The left wheel of a robot vacuum hangs on a gear case that swings 19° about its motor's axis, and this part closes the case's open side at the seam, plane z 0, with x from the motor's axis to the wheel's axle at 51.75 and y up. The case's rim has an inner radius of 13.4 mm and an outer one of 14.9 about both axes, with screw holes for 2.2 mm screws at (33, ±17.5) and (−15.2, 8.8); three 2 mm gear pins at x 10.5, 22.5 and 36.75 end at z 5 and need their ends carried, and gears and axle reach z 1.3. A spring pulls this part along +x with 11 N at y 31, z 1.5, and a fixed edge at (10.8, 22.3) must stop the swing at its lower end; hair and water are about, and 60,000 are needed a year.

The spring never lets go and the pins must stay parallel, so I use nylon with 30% glass, injection moulded, which creeps far less than ABS.

The lid is a shallow tray with a 2.2 mm plate and its outer face at z 4.1. A lip 1.2 mm deep enters the case, centres the cover and makes a longer way in for hair.

Three bosses carry the pins in 2.06 mm bores. They end at z 5.6, so a slightly long pin can't hold the seam open, and a 0.9 mm cap keeps each pin in.

A horn 3 mm thick rises from the seam, with a 2 mm eye for the spring at y 31. It widens to about 10 mm where it leaves the case, and there 11 N × 16 mm gives 3.5 MPa. The horn's straight rear edge, 3 mm from its centreline, meets the fixed edge after 19° and so serves as the stop too.

The model, in build123d:

```python
"""Left gear cover. Here z starts at the gear case's back, so the seam, z 0 in the brief, lies at z 10."""

import functools
import math
from build123d import *

DRAFT = 1
FINE = 0.5
COARSE = 0.6
GEAR_PIN = 2
PINION = 14
FIRST = (28, 12)
SECOND = (36, 13)
THIRD = (44, 12)
AXLE_TEETH = 38
PIN_ROOM = 14.6
WHEEL_MESHES = [(PINION, FIRST[0], FINE), (FIRST[1], SECOND[0], FINE), (SECOND[1], THIRD[0], FINE), (THIRD[1], AXLE_TEETH, COARSE)]
SHAFTS = [sum(m * (a + b) / 2 for a, b, m in WHEEL_MESHES[:k]) for k in range(5)]  # from the motor to the axle
ARM = SHAFTS[-1]
CASE_R = 15
CASE_T = 2.2
CASE_SPLIT = 10
CASE_W = 14.1
CASE_LUGS = [(33, 17.5), (33, -17.5), (-15.2, 8.8)]
HORN = 31
HORN_W = 6
HORN_EYE = 2
HORN_T = 3
CASE_PIN_Z = 1
CUT = Mode.SUBTRACT


def lean(height, draft=DRAFT):
    return height * math.tan(math.radians(draft))


def polar(r, angle, about=(0, 0)):
    return about[0] + r * math.cos(math.radians(angle)), about[1] + r * math.sin(math.radians(angle))


def outline(*corners):
    """A sketch through corners (x, y) or (x, y, radius)."""
    face = Face(Wire.make_polygon([c[:2] for c in corners]))
    for x, y, r in (c for c in corners if len(c) > 2 and c[2] > 0):
        face = face.fillet_2d(r, [face.vertices().sort_by_distance((x, y, 0))[0]])
    return face


def belt(*circles):
    """The sketch that a belt encloses round circles (x, y, r), taken anticlockwise."""
    after = circles[1:] + circles[:1]
    normals = [math.degrees(math.atan2(b[1] - a[1], b[0] - a[0]) - math.acos((a[2] - b[2]) / math.dist(a[:2], b[:2]))) for a, b in zip(circles, after)]
    edges = []
    for k, (a, b) in enumerate(zip(circles, after)):
        start, end = normals[k - 1], normals[k]
        edges.append(Edge.make_three_point_arc(*(polar(a[2], start + (end - start) % 360 * f, a) for f in (0, 0.5, 1))))
        edges.append(Edge.make_line(polar(a[2], end, a), polar(b[2], end, b)))
    return Face(Wire(edges))


def prism(sketch, z0, z1, draft=0):
    """The sketch extruded from z0 to z1. It narrows on the way by the draft; a negative draft widens it."""
    solid = Solid.extrude(sketch.moved(Pos(Z=z0)), (0, 0, z1 - z0))
    if draft:
        walls = [f for f in solid.faces() if abs(f.normal_at().Z) < 0.5]
        solid = solid.draft(walls, Plane((0, 0, z0), z_dir=(0, 0, z1 - z0)), draft)
    return solid


def revolved(*profile, start=0, arc=360):
    """A profile of (r, z) or (r, z, radius) revolved about z."""
    return Solid.revolve(outline(*profile).moved(Rot(Z=start) * Rot(X=90)), arc, Axis.Z)


def cone(d, z0, z1, draft=0):
    return revolved((0, z0), (d / 2, z0), (d / 2 - lean(abs(z1 - z0), draft), z1), (0, z1))


def pad(sketch, z0, z1, draft=0, mode=Mode.ADD):
    add(prism(sketch, z0, z1, draft), mode=mode)


def peg(d, z0, z1, draft=0, mode=Mode.ADD):
    add(cone(d, z0, z1, draft), mode=mode)


def turn(*profile, start=0, arc=360, mode=Mode.ADD):
    add(revolved(*profile, start=start, arc=arc), mode=mode)


def bore(d, mouth, end, lead=0.3, draft=0):
    """A hole from mouth to end with a lead-in chamfer."""
    turn((0, mouth), (d / 2 + lead, mouth), (d / 2, mouth + math.copysign(lead, end - mouth)), (d / 2 - lean(abs(end - mouth), draft), end), (0, end), mode=CUT)


def arm_outline(inset=0):
    return belt((0, 0, CASE_R - inset), (ARM, 0, CASE_R - inset))


def lug(x, y):
    inward = (x, math.copysign(CASE_R - 1.2, y)) if x > 0 else polar(CASE_R - 1.2, math.degrees(math.atan2(y, x)))
    return belt((*inward, 2.6), (x, y, 2.6))


@functools.cache
def make_left_gear_cover():
    inside = CASE_W - CASE_T
    with BuildPart() as cover:
        pad(arm_outline(0.1), CASE_SPLIT, CASE_W, DRAFT)
        fillet(cover.edges().group_by(Axis.Z)[-1], 1)
        for x, y in CASE_LUGS:
            pad(lug(x, y), CASE_SPLIT, CASE_SPLIT + 2.2)
        pad(outline((-8, 11), (HORN_W / 2, 11), (HORN_W / 2, HORN + 3, 2.5), (-HORN_W / 2, HORN + 3, 2.5)), CASE_SPLIT, CASE_SPLIT + HORN_T)  # spring horn
        pad(arm_outline(1.75), CASE_SPLIT, CASE_SPLIT - 1.2)  # lip into the case
        pad(arm_outline(2.7), CASE_SPLIT - 1.2, inside, 0.55, CUT)
        with Locations(*[(x, 0) for x in SHAFTS[1:4]]):
            peg(4.4, inside - 0.4, CASE_PIN_Z + PIN_ROOM + 0.9, DRAFT)  # its cap keeps the pin in
            bore(GEAR_PIN + 0.06, inside - 0.4, CASE_PIN_Z + PIN_ROOM, 0.2)
        with Locations(*CASE_LUGS):
            peg(2.5, CASE_SPLIT, CASE_W, mode=CUT)
        with Locations((0, HORN)):
            peg(HORN_EYE, CASE_SPLIT, CASE_W, mode=CUT)
    return cover.part


result = make_left_gear_cover()
```
